At a drone's wing root, a pin in the rear spar stops the fuselage from pitching about the main spar, and this piece backs the 4 mm plywood end rib where that load enters the wing. The main spar is 69.85 mm in diameter; measured from its station and the chord plane, its centre is at (0, 21), the 19.05 mm rear spar's at (160, 20), and a 20 mm connector with a 28 mm flange sits between them at (90, 20), inside a wing section of 760 mm chord with 0.8 mm skins. At 3.8 g the moment is about 150 N m a side, and 60 pieces are needed a year.

The spars are 160 mm apart, so 150 N m puts about 940 N on the rear one. In the 4 mm rib alone that is 940 / (19.05 × 4) = 12 MPa of bearing. A 9 mm plywood doubler takes the same load at 5.5 MPa even without the rib's help, and gives the glue more than twice the length along each tube.

It has work to do only between the spars, so it stops at -60 and 195 mm, just past each bore, and doesn't follow the rib to nose and tail. Within that stretch it has the wing's full depth, which gives the load the tallest path from one tube to the other.

Both spar bores are 0.3 mm over size for glue. The connector's hole is 30 mm, to clear its flange. One flat outline with three holes is a single laser cut, bonded face to face with the rib.

CAD program (CadQuery, mm):

```python
"""Root doubler. Backs the first rib between the spars, where the lock pin passes the fuselage's pitching moment to the wing."""

import math
import cadquery as cq

BOND = 0.15  # glue line
THIN_PLY = 4
ROOT_X, TIP_X = 285, 2925
ROOT_LEAD, TIP_LEAD, ROOT_CHORD, TIP_CHORD = -330, -80, 760, 410
WING_SECTION, WING_WALL = (0.15, 0.04), 0.8  # thickness and camber
BLUNT, ROLL_OFF = 3, 12  # the trailing edge is rounded
SPAR_Z, REAR_SPAR = 21, (160, 20)
SPAR_D = 69.85
REAR_SPAR_D = 19.05
SIGNAL_WAY = (90, 20)
SIGNAL_PLUG_D = 20
INNER_RIBS = (287.5, 530, 1010, 1200, 1397.5)
DOUBLER = (-60, 195)
DOUBLER_PLY = 9

FOIL_STEPS = (0, 0.0012, 0.005, 0.0125, 0.026, 0.047, 0.08, 0.125, 0.19, 0.27, 0.37, 0.48, 0.59, 0.7, 0.8, 0.88, 0.95, 1)


def naca(s, thickness, camber):
    """Half thickness and camber line of a four-digit section of unit chord."""
    half = 5 * thickness * (0.2969 * math.sqrt(s) - 0.126 * s - 0.3516 * s ** 2 + 0.2843 * s ** 3 - 0.1036 * s ** 4)
    return half, camber * ((0.8 * s - s * s) / 0.16 if s < 0.4 else (0.2 + 0.8 * s - s * s) / 0.36)


def foil_height(u, chord, side, section):
    """How far the upper (1) or lower (-1) surface stands from the chord plane, u behind the leading edge."""
    half, camber = naca(u / chord, *section)
    return chord * (half + side * camber) + BLUNT * (u / chord - (max(u - chord + ROLL_OFF, 0) / ROLL_OFF) ** 3)


def foil_points(lead, chord, side, section, inset=0.0, past=0):
    """One surface as (y, z), from the leading edge to past behind the trailing edge."""
    points = []
    for u in [s * (chord - 30) for s in FOIL_STEPS] + [chord + d for d in (-19, -12, -8, -4, 0, 4) if d <= past]:
        h = foil_height(u, chord, side, section)
        slope = math.atan2(foil_height(u + 1e-4, chord, side, section) - h, 1e-4) if u else math.pi / 2
        points.append((lead + u + inset * math.sin(slope), side * (h - inset * math.cos(slope))))
    return points


def foil_edge(points, side):
    model = foil_points(0, 500, side, WING_SECTION, past=4)[:len(points)]
    parameters = [0.0]
    for a, b in zip(model, model[1:]):
        parameters.append(parameters[-1] + math.dist(a, b))
    return cq.Edge.makeSpline([cq.Vector(*p) for p in points], parameters=parameters)


def foil_wire(lead, chord, section, inset):
    """A whole inset section; it ends square, short of the trailing edge."""
    upper, lower = (foil_points(lead, chord, side, section, inset, -12) for side in (1, -1))
    end = cq.Edge.makeLine(cq.Vector(*upper[-1]), cq.Vector(*lower[-1]))
    return cq.Wire.assembleEdges([foil_edge(upper, 1), end, foil_edge(lower, -1)])


def wing_at(x):
    """Leading edge, chord and section at a distance from the middle."""
    f = (x - ROOT_X) / (TIP_X - ROOT_X)
    return ROOT_LEAD + (TIP_LEAD - ROOT_LEAD) * f, ROOT_CHORD + (TIP_CHORD - ROOT_CHORD) * f, WING_SECTION


DOUBLER_X = INNER_RIBS[0] + (THIN_PLY + DOUBLER_PLY) / 2 + 0.1

outline = foil_wire(*wing_at(DOUBLER_X + DOUBLER_PLY / 2), inset=WING_WALL + BOND)
span = (
    cq.Workplane("XY")
    .center((DOUBLER[0] + DOUBLER[1]) / 2, 0)
    .box(DOUBLER[1] - DOUBLER[0], 400, 2 * DOUBLER_PLY)
)

result = (
    cq.Workplane("XY")
    .add(outline)
    .toPending()
    .moveTo(0, SPAR_Z).circle(SPAR_D / 2 + BOND)
    .moveTo(*REAR_SPAR).circle(REAR_SPAR_D / 2 + BOND)
    .moveTo(*SIGNAL_WAY).circle((SIGNAL_PLUG_D + 10) / 2)
    .extrude(DOUBLER_PLY / 2, both=True)
    .intersect(span)
)
```
